- Joins a coolant hose to the rear of a coupling socket, and holds the valve parts inside the socket.
- Datum: the socket's rear face, positive toward the hose.
- Socket port: 1 5/16-12 UN, 19 deep, with a 29.74 x 2.95 O-ring in a cone 3.3 deep.
- Hose: 32 bore, 45 outside, braided EPDM. A crimped ferrule covers 12.5 to 116.5, closing to 42 inside; its first 3 mm close to 35.
- A spider, 25.6 across and 4 thick, sits with its front at 5.45. It pushes 200 N toward the hose, and pulls up to 470 N toward the socket.
- A spring, 25 outside and 21 inside, comes through from the socket and needs a stop at 4.1, for 81 N.
- 33.6 l/min; 20.7 bar, which pulls the hose with 1,665 N; water-glycol at 60 °C.
- Quantity: 2,000 a year.

The widest feature is the spanner hexagon, 38.1 across flats, so I turn the piece from hexagon bar in 316 and blacken it.

From the threaded end a 26 bore passes the spring and takes the spider, which rests on a step to 24 at 9.45. One groove, 27.2 across, holds a bought circlip that does two jobs: its front stops the spring and its back keeps the spider in. The 24 bore runs at 1.24 m/s.

The hose sits on a 32 shank with eight barbs of 33.2, one every 12 mm. Under the ferrule its 6.5 wall is squeezed to 5, and to 4.4 on the barbs. The end tapers to 30 to start the hose.

I don't leave the pull to rubber alone. A groove with a 35 floor takes the ferrule's collar, behind a 37.7 shoulder 2 mm wide: 1,665 N on 154 mm² is 11 MPa.

CAD program (FreeCAD, mm):

```python
"""Hose tail."""

from math import radians, sqrt, tan

import FreeCAD as App
import Part
from FreeCAD import Vector


class UN_1_5_16:
    d = 33.34
    pitch = 25.4 / 12
    stud = 15
    neck = 30.2
    cone_depth = 3.3


CORNER_SLOPE = tan(radians(30))
MAIN_HEX = 38.1
MAIN_BORE = 24
SPIDER_SEAT = 26
SPIDER_THICK = 4
SPIDER_PLAY = 0.15  # along the axis
CLIP_GROOVE = 27.2
CLIP_SLOT = 1.3
TAIL_HEX_TOP = 10
FERRULE_AT = 12.5
FERRULE = 51
HOSE_BORE = 32
FERRULE_COLLAR, TAIL_GROOVE, TAIL_COLLAR = 3, 35, 2
BARBS, BARB, BARB_PITCH, TAIL_LENGTH = 8, 33.2, 12, 117
TAIL_CLIP_AT = 4
TAIL_SPIDER_AT = TAIL_CLIP_AT + CLIP_SLOT + SPIDER_PLAY
HOSE_AT = FERRULE_AT + FERRULE_COLLAR + TAIL_COLLAR


def corners(across_flats):
    return across_flats * 2 / sqrt(3)


def stud(t):
    """Chamfered tip, thread and the O-ring's neck, up to the face that seats."""
    tip, rise = 0.7 * t.pitch, (t.d - t.neck) / 2
    return [(t.d - 2 * tip, -t.stud), (t.d, tip - t.stud), (t.d, -t.cone_depth - rise), (t.neck, -t.cone_depth), (t.neck, 0)]


def hexagon(across_flats, top):
    """The outline that chamfers a hexagon's corners at both ends."""
    small, large = across_flats - 0.4, corners(across_flats) + 1  # runs out just past the corners
    rise = (large - small) / 2 * CORNER_SLOPE
    return [(small, 0), (large, rise), (large, top - rise), (small, top)]


MAIN_NECK = MAIN_HEX - 0.4
BARB_TEETH = [point for z in range(TAIL_LENGTH - BARBS * BARB_PITCH, TAIL_LENGTH, BARB_PITCH)
              for point in ((HOSE_BORE, z), (BARB, z + 0.8), (BARB, z + 2), (HOSE_BORE, z + 8))]
TAIL_OUT = [*stud(UN_1_5_16), *hexagon(MAIN_HEX, TAIL_HEX_TOP), (MAIN_NECK, HOSE_AT), (HOSE_BORE, HOSE_AT),
            *BARB_TEETH, (HOSE_BORE - 2, TAIL_LENGTH)]
FERRULE_GROOVE = (TAIL_GROOVE, FERRULE_AT - 0.5, FERRULE_AT + FERRULE_COLLAR)
TAIL_IN = [(SPIDER_SEAT, -UN_1_5_16.stud), (SPIDER_SEAT, TAIL_SPIDER_AT + SPIDER_THICK),
           (MAIN_BORE, TAIL_SPIDER_AT + SPIDER_THICK), (MAIN_BORE, TAIL_LENGTH)]


def section(outside, inside):
    """Half section of a round piece, between two outlines of (diameter, z)."""
    points = [Vector(d / 2, 0, z) for d, z in outside + inside[::-1]]
    return Part.Face(Part.makePolygon(points + points[:1]))


def band(d, start, end, other):
    """Half section of a groove or a sleeve between two diameters."""
    return section([(d, start), (d, end)], [(other, start), (other, end)])


def turned(face):
    return face.revolve(Vector(0, 0, 0), Vector(0, 0, 1), 360)


def hex_bar(across_flats, start, length):
    r = corners(across_flats) / 2
    x, y = r / 2, across_flats / 2
    points = [Vector(px, py, start) for px, py in
              ((r, 0), (x, y), (-x, y), (-r, 0), (-x, -y), (x, -y), (r, 0))]
    return Part.Face(Part.makePolygon(points)).extrude(Vector(0, 0, length))


result = (
    turned(section(TAIL_OUT, TAIL_IN))
    .common(hex_bar(MAIN_HEX, -TAIL_LENGTH, 3 * TAIL_LENGTH))
    .cut(turned(band(*FERRULE_GROOVE, FERRULE)))
    .cut(turned(band(CLIP_GROOVE, TAIL_CLIP_AT, TAIL_CLIP_AT + CLIP_SLOT, MAIN_BORE)))
    .removeSplitter()
)
Part.show(result)
```
